The dark frame through which a robot's depth camera looks out of its white housing. Datum: centre of the housing's face; y up, z outward, mm.

- Seat in the face: 93 x 50, corners R7, 1.5 deep, with 0.1 of play; flush outside. The housing's mould opens at 10° to this face.
- Opening behind the seat: 82 x 42.
- Camera: 54 x 26. The centre of its front is at y=7.3, z=-12.4, and it looks 35° down from the face's normal. Its lenses lie within 13 of its centre.
- Clear view of at least 40° to each side and 25° up and down from every lens, with nothing in front of the lenses to reflect.
- From outside, no gap round the camera should show.
- Indoors. 500 a year.

A clear pane in front of a depth camera can throw reflections back, so this is an open funnel in black PC-ABS. Injection moulding suits its skewed shape, as one core forms the whole inside.

The mouth is 76 x 37 in the face. It narrows to a throat of 48 x 20, turned 35° to stand square to the camera and 0.5 mm in front of it. The throat is smaller than the camera's 54 x 26 front, so no gap shows round it. From a lens 13 off centre the mouth's lower corner lies 45° to the side, and its lower edge 29° down, so the view stays free.

The funnel's wall is about 1.8 mm at the sides. As the throat is tilted, it thins to 1.1 mm just above the throat and grows to 2.4 mm below it, which will do for a short funnel that bears no load. It passes the housing's opening. The flange of 93 x 50 x 1.5 is glued into the seat. Its edge is bevelled by 13°, so that the seat in the leaning face still has 3° of draft.

CAD program (build123d, mm):

```python
"""Pod window."""

from build123d import *

POD_LEAN = 10
WINDOW, WINDOW_R, WINDOW_T = (93, 50), 7, 1.5
FUNNEL_MOUTH, FUNNEL_THROAT, FUNNEL_D, THROAT_Y, THROAT_LAND = (76, 37), (48, 20), 12, 7, 1.5
CAMERA_DIP = 25
THROAT_AT = Location((0, THROAT_Y, -FUNNEL_D), (POD_LEAN + CAMERA_DIP, 0, 0))


def window_flange(play):
    """Bevelled, so that its seat in the leaning face of the pod has draft."""
    with BuildPart() as flange:
        with BuildSketch():
            RectangleRounded(WINDOW[0] + 2 * play, WINDOW[1] + 2 * play, WINDOW_R + play)
        extrude(amount=-WINDOW_T, taper=POD_LEAN + 3)
    return flange.part


def funnel(grow):
    """The window's funnel: its air, or, grown by the wall and set back by half of it, its outside."""
    with BuildPart() as cone:
        with BuildSketch(Plane.XY.offset(-grow / 2)):
            RectangleRounded(FUNNEL_MOUTH[0] + 2 * grow, FUNNEL_MOUTH[1] + 2 * grow, 4 + grow)
        for z in (THROAT_LAND - grow / 2, 0):
            with BuildSketch(Plane(Location((0, 0, z)) * THROAT_AT)):
                RectangleRounded(FUNNEL_THROAT[0] + 2 * grow, FUNNEL_THROAT[1] + 2 * grow, 4 + grow)
        loft(ruled=True)
    return cone.part


with BuildPart() as window:
    add(window_flange(0))
    add(funnel(1.8))
    add(funnel(0), mode=Mode.SUBTRACT)

result = window.part
```
